- The job: take the drive from a servo motor's pinion and pass it to a steel pinion on the same axis as this wheel, slowing 22,000 rpm to about 4,800.
- Datum: the deck's top on the wheel's axis, z up. The wheel's underside runs at z = 0.2.
- Motor pinion: 7 teeth, module 0.3, 20 degrees, shift +0.5, 5.85 mm away, z = 0 to 1.6.
- Steel pinion: hardened, with a seat 2.63 mm across and 0.6 mm long made of eight tooth stubs, and a shoulder above it.
- Torque at stall: 0.008 N m.
- Room: chamber walls 10.2 mm across around the axis; a 1.96 mm bush standing 6.0 mm away, up to z = 0.95; another wheel above at z = 1.15.
- Greased; 100,000 a year.

Slowing 22,000 rpm to 4,800 from 7 teeth takes 32, which also suits the 5.85 mm centres at module 0.3.

The bush decides the diameter. It leaves a radius of 5.02 mm, and a standard 32-tooth wheel has 5.1 mm. A shift of -0.5, the reverse of the pinion's, brings the tips in to 4.95 mm, 0.07 mm clear.

The load is light: 0.008 N m / 4.8 mm is under 2 N, so a 0.6 mm face is enough. That matches the seat and leaves 0.35 mm to the wheel above.

Brass C360 suits the press fit. The 2.6 mm hole is 0.03 mm smaller than the seat, so the hard stubs bed into the brass, where a plastic would creep and let go. A 0.1 mm countersink on the upper side starts the pinion. The blank is turned and reamed on the bar, then hobbed.

The model, in CadQuery:

```python
"""First wheel, drawn with its underside at z = 0, which runs 0.2 above the deck."""

from math import acos, atan2, cos, hypot, pi, radians, sin, tan
import cadquery as cq

FIRST = dict(module=0.3, angle=20, shift=0.5, wheel=32, face=0.6)
BACKLASH, DEDENDUM, HOB_TIP_R = 0.05, 1.25, 0.3  # in modules; the backlash comes off each gear
BREAK = 0.1  # chamfer on turned edges
FIRST_SEAT = 2.6


def polar(r, angle):
    return r * cos(angle), r * sin(angle)


def wheel_d(stage):
    return stage["module"] * (stage["wheel"] + 2 - 2 * stage["shift"])


def toothed(stage, teeth, shift, tip_d):
    """The outline of a hobbed involute gear, with a tooth on +X."""
    module, alpha, pitch = stage["module"], radians(stage["angle"]), 2 * pi / teeth
    radius, corner = module * teeth / 2, module * HOB_TIP_R
    base = radius * cos(alpha)
    # The centre of the hob's corner: under the pitch circle, and beside the middle of the gap
    depth = module * (DEDENDUM - shift) - corner
    aside = module * (pi / 4 + BACKLASH / 2 - DEDENDUM * tan(alpha)) - corner * (1 - sin(alpha)) / cos(alpha)
    root, flank, parts = [], [], (0, 0.25, 0.5, 0.75, 1)
    for part in parts:
        slope = part * (pi / 2 - alpha)
        x, y = depth * tan(slope) + corner * sin(slope), radius - depth - corner * cos(slope)
        root.append((hypot(x, y), pitch / 2 - atan2(x, y) + (depth * tan(slope) - aside) / radius))
    at_base = (pi / 2 + 2 * shift * tan(alpha) - BACKLASH) / teeth + tan(alpha) - alpha
    first, last = (tan(acos(base / r)) for r in (root[-1][0], tip_d / 2))
    for part in parts[1:]:
        roll = first + part * (last - first)
        flank.append((base * hypot(1, roll), at_base - roll + atan2(roll, 1)))
    profile, root_r, tip_r = root + flank, root[0][0], flank[-1][0]
    # Up one side, over the tip, down the other side and to the middle of the gap
    tooth = [(r, -half) for r, half in profile] + [(tip_r, 0)] + profile[::-1] + [(root_r, pitch / 2)]
    points = [polar(r, angle + k * pitch) for k in range(teeth) for r, angle in tooth]
    outline = cq.Workplane("XY").moveTo(*points[0])
    for middle, end in zip(points[1::2], points[2::2] + points[:1]):
        outline = outline.threePointArc(middle, end)
    return outline.close()


stage = FIRST
seat_d = FIRST_SEAT

result = (
    toothed(stage, stage["wheel"], -stage["shift"], wheel_d(stage))
    .extrude(stage["face"])
    .faces(">Z")
    .workplane(origin=(0, 0, stage["face"]))
    .cskHole(seat_d, seat_d + 2 * BREAK, 90)
)
```
